This panel is the face of a robot's sheet cover and carries its two driving lamps. Datum: centre line, at lamp height, on the inside of the upright front.

Its neighbours are 1.5 mm steel panels, and their inside corners fix the outline:
- side panels at ±378, upright from 36 below to 40 above;
- lower edge 42 back and 79 below, also ±378 wide;
- deck edge 55 back and 127 above, ±249 wide.

The lamps' centres are at ±263. Each lamp has a body 186 × 38, which goes in from the front, a 230 × 60 rim outside, and M5 threads 104 to either side of its centre, screwed from behind. Each weighs about half a kilogram.

The panel meets bumps, hose water and heat. Joints should not show. 40 a year.

Three flat faces meet along two straight lines, so one sheet folded twice makes brow, front and chin without a seam across the robot's face. DC01, 1.5 mm thick, folds at an inside radius of 2 and matches its neighbours, to which it is welded edge to edge and ground flush. The welded cover is then painted, since bare DC01 rusts in hose water. At 40 a year a press tool would not pay.

The brow narrows from 756 to 498 mm inside, to meet the deck and the sloping side panels.

Each lamp has a window of 188 × 40 mm, 1 mm clear of the body all round, which the lamp's rim covers. The 5.5 mm screw holes lie beside the windows, under the same rim. The chin's lower edge is free, and hands pass under it with the robot's battery. Left sharp it could cut them, so both its corners are broken by 0.3 mm before painting.

The model, in build123d:

```python
"""Nose panel. The brief's datum lies at (0, -698, 499) here; the front faces -Y, and Z points up."""

from math import radians, tan
from build123d import *

SKIN = 1.5
SKIN_BEND = 2
EDGE_BREAK = 0.3  # on the chin's free edge, over the hands that carry the battery
COVER_HALF, DECK_HALF = 378, 249
NOSE_Y, NOSE_LOW, NOSE_HIGH = -698, 463, 539
CHIN = (-656, 420)
DECK_FRONT, DECK_REAR, DECK_Z = -643, 226, 626
DECK_SLOPE = 0.04  # the deck drains forward
SHOULDER_REAR = 169
TAIL_Y = 443
TAIL_HIGH = 411
LAMP_X = 263
LAMP_Z = 499
LAMP_BODY = (186, 38, 28)
LAMP_SCREW = 104
CLEAR = {3: 3.4, 4: 4.5, 5: 5.5, 6: 6.6, 8: 9, 10: 11, 12: 13, 16: 17}


def folded(facets, thickness, radius, inside):
    """Sheet metal from the corners of its inner faces. Each facet is bent from an earlier one along the edge that they share."""
    facets = [[Vector(p) for p in facet] for facet in facets]
    normals = [Face(Wire.make_polygon(facet)).normal_at() for facet in facets]
    normals = [n if n.dot(facet[0] - Vector(inside)) > 0 else -n for n, facet in zip(normals, facets)]
    shared = lambda i, j: [p for p in facets[i] if any((p - q).length < 1e-6 for q in facets[j])]
    bends = [next((i, j, *shared(i, j)) for i in range(j) if len(shared(i, j)) == 2) for j in range(1, len(facets))]
    flats, starts = [list(facet) for facet in facets], {}
    for i, j, a, _ in bends:
        setback = radius * tan(radians(normals[i].get_angle(normals[j])) / 2)
        for this, other in ((i, j), (j, i)):
            away = (normals[this] * normals[this].dot(normals[other]) - normals[other]).normalized()
            starts[this, other] = start = a + away * setback, away
            kept = []
            for p, q in zip(flats[this], [*flats[this][1:], flats[this][0]]):
                hp, hq = ((point - start[0]).dot(away) for point in (p, q))
                kept += [p] * (hp >= 0) + ([p + (q - p) * (hp / (hp - hq))] if hp * hq < 0 else [])
            flats[this] = kept
    solids = [Solid.extrude(Face(Wire.make_polygon(flat)), n * thickness) for flat, n in zip(flats, normals)]
    for i, j, a, _ in bends:
        axis = normals[i].cross(normals[j]).normalized()
        spans = [[(p - a).dot(axis) for p in flats[this] if abs((p - starts[this, other][0]).dot(starts[this, other][1])) < 1e-6] for this, other in ((i, j), (j, i))]
        p, q = (starts[i, j][0] + axis * s for s in (max(map(min, spans)), min(map(max, spans))))
        edge = Face(Wire.make_polygon([p, q, q + normals[i] * thickness, p + normals[i] * thickness]))
        solids.append(Solid.revolve(edge, normals[i].get_angle(normals[j]), Axis(p - normals[i] * radius, axis)))
    return solids[0].fuse(*solids[1:]).clean()


def deck_z(y):
    return DECK_Z + DECK_SLOPE * (y - DECK_FRONT)


def shoulder_z(y):
    return NOSE_HIGH + DECK_SLOPE * (y - NOSE_Y)


TAIL_DECK = deck_z(DECK_REAR) - (TAIL_Y - DECK_REAR) * (shoulder_z(SHOULDER_REAR) - TAIL_HIGH) / (TAIL_Y - SHOULDER_REAR)
WITHIN = (0, 0, 500)
DECK_CORNERS = [(DECK_HALF, DECK_FRONT, DECK_Z), (DECK_HALF, DECK_REAR, deck_z(DECK_REAR)), (DECK_HALF, TAIL_Y, TAIL_DECK)]
SHOULDER_CORNERS = [(COVER_HALF, NOSE_Y, NOSE_HIGH), (COVER_HALF, SHOULDER_REAR, shoulder_z(SHOULDER_REAR)), (COVER_HALF, TAIL_Y, TAIL_HIGH)]


def other_side(points):
    return [(-x, y, z) for x, y, z in points]


def spanning(a, b):
    """The facet that runs across the robot between two points of its right side."""
    return [a, b, *other_side([b, a])]


lip, chin = (COVER_HALF, NOSE_Y, NOSE_LOW), (COVER_HALF, *CHIN)
with BuildPart() as nose:
    add(folded([spanning(SHOULDER_CORNERS[0], lip), spanning(lip, chin), spanning(SHOULDER_CORNERS[0], DECK_CORNERS[0])], SKIN, SKIN_BEND, WITHIN))
    with BuildSketch(Plane.XZ.offset(-NOSE_Y)):
        with Locations((-LAMP_X, LAMP_Z), (LAMP_X, LAMP_Z)):
            RectangleRounded(LAMP_BODY[0] + 2, LAMP_BODY[1] + 2, 3)
            with GridLocations(2 * LAMP_SCREW, 0, 2, 1):
                Circle(CLEAR[5] / 2)
    extrude(amount=SKIN, mode=Mode.SUBTRACT)
    chamfer(nose.edges().filter_by(Axis.X).sort_by(Axis.Z)[:2], EDGE_BREAK)  # both corners of the chin's lower edge

result = nose.part
```
